One hundred of these make the 50 mm long core of an eight-pole servo rotor that runs at up to 4000 rpm and gives 3.6 N m at its peak. The core sits on a 15.97 mm shaft with a keyway 3 mm wide whose floor is 6.6 mm from the axis, and carries two rows of eight magnet arcs, each 25 mm long, 40° wide and 11.8 mm in inner radius. The motor cogs every 15°, so the second row must stand 7.5° round from the first, and each magnet must find its place without a jig. That comes to 2,000,000 sheets a year.

Both rows can come from one sheet if its poles lie 3.75° off the key: turned over, the same sheet puts them 3.75° the other way, and the step is 7.5°. At two million a year, one die instead of two matters.

The sheet is 0.5 mm electrical steel, stamped in a progressive die. Its outside is 23.6 mm, to suit the magnets, and its bore 16 mm. A tab 2.95 mm wide and 1.2 mm high enters the keyway with 0.05 mm of side play and 0.2 mm above the floor. At peak it carries only 3.6 / 100 = 0.036 N m, so its task is the angle.

Eight nibs, 1 mm wide and 0.5 mm high, stand between the magnets. The 5° left between two arcs is 1.03 mm at that radius, so the nibs space them directly.

CAD program (CadQuery, mm):

```python
"""Rotor lamination. Its poles lie half a row's step off its tab; the sheets of the second row are turned over, which gives the whole step."""

import math
import cadquery as cq

SHEET = 0.5
TEETH = 12
POLES = 8
ROW_STEP = 180 / math.lcm(POLES, TEETH)  # half a cogging period between the rows: their cogging cancels, to 1% of the rating
CORE_D, CORE_BORE, NIB_W, NIB_H, TAB_W, TAB_H = 23.6, 16, 1, 0.5, 2.95, 1.2
NIB_ANGLE = 180 / POLES + ROW_STEP / 2

nibs = (  # nibs space the magnets
    cq.Workplane("XY")
    .polarArray(CORE_D / 2, NIB_ANGLE, 360, POLES)
    .rect(2 * NIB_H, NIB_W)
    .extrude(SHEET)
)
tab = cq.Workplane("XY").center(CORE_BORE / 2, 0).rect(2 * TAB_H, TAB_W).extrude(SHEET)

lamination = (
    cq.Workplane("XY")
    .circle(CORE_D / 2)
    .circle(CORE_BORE / 2)
    .extrude(SHEET)
    .union(nibs)
    .union(tab)
)

result = lamination
```
